This is one of two housing halves of an air-driven vane actuator (10,000 a year), measured from the shaft axis and the chamber's middle plane, z = 0, with the air port towards +x. It forms its share of a 72 mm chamber with its floor at z = 23, and meets the other half's 79 mm recess (floor at z = −1.5, face at z = 0.97), four M6 threads on a 67 mm square and a 76 x 1.5 O-ring; it also holds a 15 x 28 x 7 bearing from z = 29, a 28 x 2 O-ring at z = 26 on a 28 mm shaft land, and a divider with a 9.9 x 1.7 mm spigot at x = 25 and an M5 thread at y = −7.5, z = 10.5. The machine mounts at z = 40 on a 28 h9 x 3 pilot and six M8 on a 60 mm circle, or by four M8 screws on 83 x 39 mm; an R 1/8 fitting enters at y = 7.5, z = 10.5, the proof pressure is 1.5 MPa, the bearing takes 1.4 kN sideways and 340 N outward, and the divider's spigot pushes sideways with 1.6 kN. The vane's rubber lips sweep the bore and the floor, the divider's rubber packing seals against both, and a stop block lies on each side of the divider. M6 x 30 screws with spring washers join the halves, and an M5 x 16 lock bolt with a 10 x 1 mm sealing washer holds the divider.

The half has to hold pressure, centre its twin and carry a bearing. It is die-cast in A380, with 1° draft outside and 3° in the coring, then turned, drilled, tapped and painted with the fits masked.

A 78.95 mm spigot centres the halves. At 2.5 mm high it is 0.03 mm longer than the recess is deep, so its nose seats first and closes the bore. The O-ring lies round the nose in a 1.15 mm high rebate, squeezed 23%.

The shaft pushes the bearing outward, so the pocket's floor is on the outside and the bearing enters from the chamber. The gland is therefore 28.1 mm, just over the bearing, and the pocket 27.98 mm, to grip it. The O-ring groove is 31.5 mm across, which squeezes the ring 12%.

The divider's socket is 10 mm wide and 2 mm deep, so the spigot doesn't bottom. The port is tapped Rp 1/8 and ends in a 3.5 mm orifice.

The part in CadQuery (millimetres):

```python
"""Half A."""

import math
import cadquery as cq

block_w, block_z, lug_r = 82, 26, 7.5
pad_x, pad_half, pad_flank = 49, 28, 10
boss_d, boss_z = 73, 40
pilot_d, pilot_z = 27.97, 43  # ISO 286 28 h9, a pilot for the machine's bracket
joint_z, seam = 1, 0.15  # the joint lies off the middle, toward half A
bolt_xy = block_w / 2 - lug_r
scallop_r, scallop_flare = 7.7, 16
seat_a = 15.5
notch_w, notch_x, notch_z = 19, 40.5, 20
corner_r, edge_r, root_r = 1.5, 0.6, 0.8
wall_draft, core_draft = 1, 3
through_d, through_x, through_y = 9, 41.5, 19.5
mount_thread = 8
mount_pcd = 60
mount_count = 6
mount_depth, mount_core, mount_drilled = 10, 6.8, 12
pocket_in, pocket_out, pocket_w, pocket_flare, pocket_angles = 19, 31.5, 8, 10, (90, 150, 210, 270)
pocket_z, pocket_step_r, pocket_step_z = 29, 26, 26.8  # stepped floors of the boss pockets
blank_d, blank_r, blank_angle = 11, 27.5, 24
port_y, port_z, pad_mouth = 7.5, 10.5, 11.6
port_thread = 9.728
port_core = 8.8
port_depth, port_drilled, orifice_d = 7.6, 9, 3.5  # the longest R 1/8 fitting goes 7.4 deep
lock_bore_d = 10.5
lock_bore_depth, lock_clear = 8, 5.5
bore_d, chamber_l, floor_r = 72, 46, 1.5
bore_lead, bore_lead_angle = 0.3, 10  # takes the burr off the bore; lips and packing seal across it, and their round corners lead them in
register_d, register_play, spigot_h = 79, 0.05, 2.5  # centres the two bores on each other
rebate_d = 75
rebate_h = 1.15
gland_d = 28.1  # the bearing drops through it
ring_z = 26
groove_d = 31.5
groove_w = 2.7
bearing_w = 7
bearing_z = 29
pocket_d = 27.98
relief_d, relief_h, shaft_hole_d = 21, 0.5, 15.4
dowel_x = 25
dowel_d = 10
socket_h = 2
slot_x, slot_w, slot_l, slot_tops = 44, 5.4, 26, (2.8, 16)  # coring in the port pad and the back pad
wall_cores = ((4, 21, 37.3, 17), (4, 26.6, 34.2, 12.5), (4, 34.2, 26.6, 12.5))  # diameter, x, y and top of the coring beside each lug
floor_cores, floor_core_z = ((6, 21, 46), (5, 29.5, 43)), 35  # diameter, radius and angle of the coring in the floor, under the stop blocks
socket_core_d, socket_core_x, socket_core_z = 4.4, 22.3, 35  # and under the divider
body_clear = 6.6
lead, countersink, drill_point = 0.3, 0.6, 140
floor_z = chamber_l / 2
journal_z = bearing_z + bearing_w + relief_h


def tan(degrees):
    return math.tan(math.radians(degrees))


def around(r, degrees):
    return (r * math.cos(math.radians(degrees)), r * math.sin(math.radians(degrees)))


def corners(x, y):
    return [(x, y), (-x, y), (-x, -y), (x, -y)]


def fourfold(quarter):
    """A closed outline from the corners of its first quadrant."""
    upper = [*quarter, *((-x, y) for x, y in reversed(quarter))]
    return [*upper, *((-x, -y) for x, y in upper), upper[0]]


def upward(z):
    return cq.Workplane("XY", origin=(0, 0, z))


def inward(x, y, z):
    """A workplane square to the ports, with its normal toward the shaft."""
    return cq.Workplane(cq.Plane(origin=(x, y, z), xDir=(0, 1, 0), normal=(-1, 0, 0)))


def downward(z):
    return cq.Workplane(cq.Plane(origin=(0, 0, z), xDir=(1, 0, 0), normal=(0, 0, -1)))


def turned(profile):
    """A solid of revolution about Z, from its (radius, height) corners."""
    return cq.Workplane("XZ").polyline(profile).close().revolve(360, (0, 0, 0), (0, 1, 0))


def placed(tool, places):
    """Copies of a tool at the points of a workplane."""
    return places.eachpoint(lambda loc: tool.val().moved(loc), useLocalCoordinates=True)


def drafted(outline, height, angle, rim_r=0):
    """An outline raised from its workplane, its walls leaning in by the angle and its rim rounded."""
    solid = outline.extrude(height, taper=angle)
    if rim_r:
        solid = solid.faces(">Z").edges().fillet(rim_r)
    return solid


def cored_hole(d, depth, angle=core_draft):
    """A blind hole along +Z, as a drafted pin with a rounded tip leaves it."""
    pin = cq.Workplane(obj=cq.Solid.makeCone(d / 2, d / 2 - depth * tan(angle), depth))
    return pin.faces(">Z").edges().fillet(edge_r)


def tapped_hole(d, depth, core, core_depth, mouth):
    """A blind hole along +Z: countersink, thread, core and drill point."""
    return turned([(0, 0), (mouth / 2, 0), (d / 2, (mouth - d) / 2), (d / 2, depth), (core / 2, depth), (core / 2, core_depth),
                   (0, core_depth + core / 2 / tan(drill_point / 2))])


def block_outline(scallops=False, notches=False):
    """The block seen along the shaft: four lugs and two pads; higher up, scallops and notches are let in."""
    root = (bolt_xy, pad_half + (pad_x - bolt_xy) * tan(pad_flank))
    pad = [(pad_x, pad_half)]
    if notches:
        pad = [(notch_x, notch_w / 2 - (pad_x - notch_x) * tan(pad_flank)), (pad_x, notch_w / 2), *pad]
    if scallops:
        dx, dy = around(scallop_r, 180 + scallop_flare)
        touch = (bolt_xy + dx, bolt_xy + dy)
        mouth = touch[0] - (block_w / 2 - touch[1]) * tan(scallop_flare)
        outline = (
            cq.Sketch()
            .polygon(fourfold([*pad, root, touch, (mouth, block_w / 2)]))
            .push(corners(bolt_xy, bolt_xy))
            .circle(scallop_r, mode="s")
            .reset()
        )
    else:
        side = (block_w / 2, pad_half + (pad_x - block_w / 2) * tan(pad_flank))
        outline = cq.Sketch().polygon(fourfold([*pad, side, (block_w / 2, block_w / 2)]))
    return (
        outline
        .vertices(">Y or <Y")
        .fillet(corner_r if scallops else lug_r)
        .reset()
        .vertices(cq.selectors.BoxSelector((-pad_x - 1, -root[1], -1), (pad_x + 1, root[1], 1)))
        .fillet(corner_r)
        .reset()
    )


def pocket_outline(outer_r, z, inset=0):
    """A curved pocket on +X at height z, between flanks that flare from their width at the axis."""
    r = corner_r - inset
    side = pocket_w / 2 * math.cos(math.radians(pocket_flare)) - corner_r
    square = 90 + pocket_flare  # the direction square to the flank

    def corner(reach, inner):
        """Start, middle and end of a rounded corner, whose centre lies at this reach from the axis."""
        angle = pocket_flare + math.degrees(math.asin(side / reach))
        start, end = (square, angle + 180) if inner else (angle, square)
        x, y = around(reach, angle)
        return [(x + dx, y + dy) for dx, dy in (around(r, a) for a in (start, (start + end) / 2, end))]

    upper = [*corner(outer_r - corner_r, False), *corner(pocket_in + corner_r, True)]
    lower = [(x, -y) for x, y in upper]
    return (
        downward(z)
        .moveTo(*lower[0])
        .threePointArc((outer_r - inset, 0), upper[0])
        .threePointArc(upper[1], upper[2])
        .lineTo(*upper[3])
        .threePointArc(upper[4], upper[5])
        .threePointArc((pocket_in + inset, 0), lower[5])
        .threePointArc(lower[4], lower[3])
        .lineTo(*lower[2])
        .threePointArc(lower[1], lower[0])
        .close()
    )


def boss_pocket(outer_r, bottom):
    """A pocket from the top of the boss down, with drafted walls and a rounded floor edge."""
    mouth = pocket_outline(outer_r, boss_z)
    floor = pocket_outline(outer_r, bottom, (boss_z - bottom) * tan(core_draft))
    pocket = cq.Workplane(obj=cq.Solid.makeLoft([mouth.val(), floor.val()], True))
    return pocket.faces("<Z").edges().fillet(edge_r)


def half_outside(face_z, seat_z):
    """A half before any bore: the block, drafted from the joint face, the turned boss, and the cored pockets."""
    half = drafted(upward(face_z).placeSketch(block_outline(scallops=True, notches=True)), block_z - face_z, wall_draft, rim_r=edge_r)
    half = half.union(drafted(upward(face_z).placeSketch(block_outline(scallops=True)), notch_z - face_z, wall_draft))
    half = half.union(drafted(upward(face_z).placeSketch(block_outline()), seat_z - face_z, wall_draft))
    half = half.faces("<Z").edges().chamfer(seam)
    boss = upward(block_z).circle(boss_d / 2).extrude(boss_z - block_z).faces(">Z").edges().fillet(edge_r)
    half = (
        half.union(boss)
        .edges("%CIRCLE")
        .filter(lambda e: abs(e.radius() - boss_d / 2) < 0.01 and abs(e.Center().z - block_z) < 0.01)
        .fillet(root_r)
    )
    for outer_r, bottom in ((pocket_out, pocket_z), (pocket_step_r, pocket_step_z)):
        pocket = boss_pocket(outer_r, bottom)
        for angle in pocket_angles:
            half = half.cut(pocket.rotate((0, 0, 0), (0, 0, 1), angle))
    blanks = downward(boss_z).pushPoints([around(blank_r, blank_angle), around(blank_r, -blank_angle)])
    half = half.cut(placed(cored_hole(blank_d, boss_z - pocket_z), blanks))
    for x, top in zip((slot_x, -slot_x), slot_tops):
        slot = upward(face_z).pushPoints([(x, 0)]).slot2D(slot_l, slot_w, 90)
        half = half.cut(drafted(slot, top - face_z, core_draft, rim_r=edge_r))
    for d, x, y, top in wall_cores:
        half = half.cut(placed(cored_hole(d, top - face_z), upward(face_z).pushPoints(corners(x, y))))
    for d, r, angle in floor_cores:
        places = upward(floor_z - 1).pushPoints([around(r, angle), around(r, -angle)])
        half = half.cut(placed(cored_hole(d, floor_core_z - floor_z + 1), places))
    return half.cut(cored_hole(socket_core_d, socket_core_z - floor_z + 1).translate((socket_core_x, 0, floor_z - 1)))


def gland_profile():
    """From the chamber's floor outward: gland, bearing pocket, relief for the inner ring, and shaft hole."""
    seat = bearing_z + bearing_w
    return [(gland_d / 2 + lead, floor_z), (gland_d / 2, floor_z + lead), (gland_d / 2, bearing_z - 2 * lead), (pocket_d / 2, bearing_z - lead),
            (pocket_d / 2, seat), (relief_d / 2, seat), (relief_d / 2, journal_z), (shaft_hole_d / 2 + lead, journal_z),
            (shaft_hole_d / 2, journal_z + lead), (shaft_hole_d / 2, pilot_z)]


def machined_half(face_z, seat_z):
    """All that the two halves share; the boss is up, and in the pad on +X the port lies toward +Y and the lock bolt toward -Y."""
    half = half_outside(face_z, seat_z)
    half = half.union(turned([(0, boss_z), (pilot_d / 2, boss_z), (pilot_d / 2, pilot_z - lead), (pilot_d / 2 - lead, pilot_z), (0, pilot_z)]))
    room = (
        turned([(0, face_z), (bore_d / 2, face_z), (bore_d / 2, floor_z), *gland_profile(), (0, pilot_z)])
        .edges("%CIRCLE")
        .edges(cq.selectors.RadiusNthSelector(-1))
        .edges(">Z")
        .fillet(floor_r)
    )
    half = half.cut(room).cut(upward(ring_z).cylinder(groove_w, groove_d / 2))
    socket = turned([(0, 0), (dowel_d / 2 + lead, 0), (dowel_d / 2, lead), (dowel_d / 2, socket_h), (0, socket_h)])
    half = half.cut(socket.translate((dowel_x, 0, floor_z)))
    mount = tapped_hole(mount_thread, mount_depth, mount_core, mount_drilled, mount_thread + countersink)
    half = half.cut(placed(mount, downward(boss_z).polarArray(mount_pcd / 2, 0, 360, mount_count)))
    half = half.copyWorkplane(upward(pilot_z)).pushPoints(corners(through_x, through_y)).hole(through_d)
    port = tapped_hole(port_thread, port_depth, port_core, port_drilled, pad_mouth)
    half = half.cut(placed(port, inward(pad_x, port_y, port_z)))
    half = half.cut(inward(pad_x, port_y, port_z).circle(orifice_d / 2).extrude(pad_x - dowel_x))
    lock = turned([(0, 0), (pad_mouth / 2, 0), (lock_bore_d / 2, (pad_mouth - lock_bore_d) / 2), (lock_bore_d / 2, lock_bore_depth),
                   (lock_clear / 2, lock_bore_depth), (lock_clear / 2, pad_x - dowel_x), (0, pad_x - dowel_x)])
    return half.cut(placed(lock, inward(pad_x, -port_y, port_z)))


def bore_mouth(z):
    """The chamber's lead-in, from the face at z inward."""
    return [(bore_d / 2 + bore_lead * tan(bore_lead_angle), z), (bore_d / 2, z + bore_lead)]


def spigot_profile():
    """Half A's spigot from the bore outward, with the rebate for the body O-ring."""
    end, r = joint_z - spigot_h, (register_d - register_play) / 2
    return [*reversed(bore_mouth(end)), (rebate_d / 2, end), (rebate_d / 2, end + rebate_h), (r - lead, end + rebate_h), (r, end + rebate_h + lead), (r, joint_z)]


half = machined_half(joint_z, seat_a).union(turned([*spigot_profile(), (bore_d / 2, joint_z)]))
half = half.copyWorkplane(upward(pilot_z)).pushPoints(corners(bolt_xy, bolt_xy)).hole(body_clear)

result = half
```
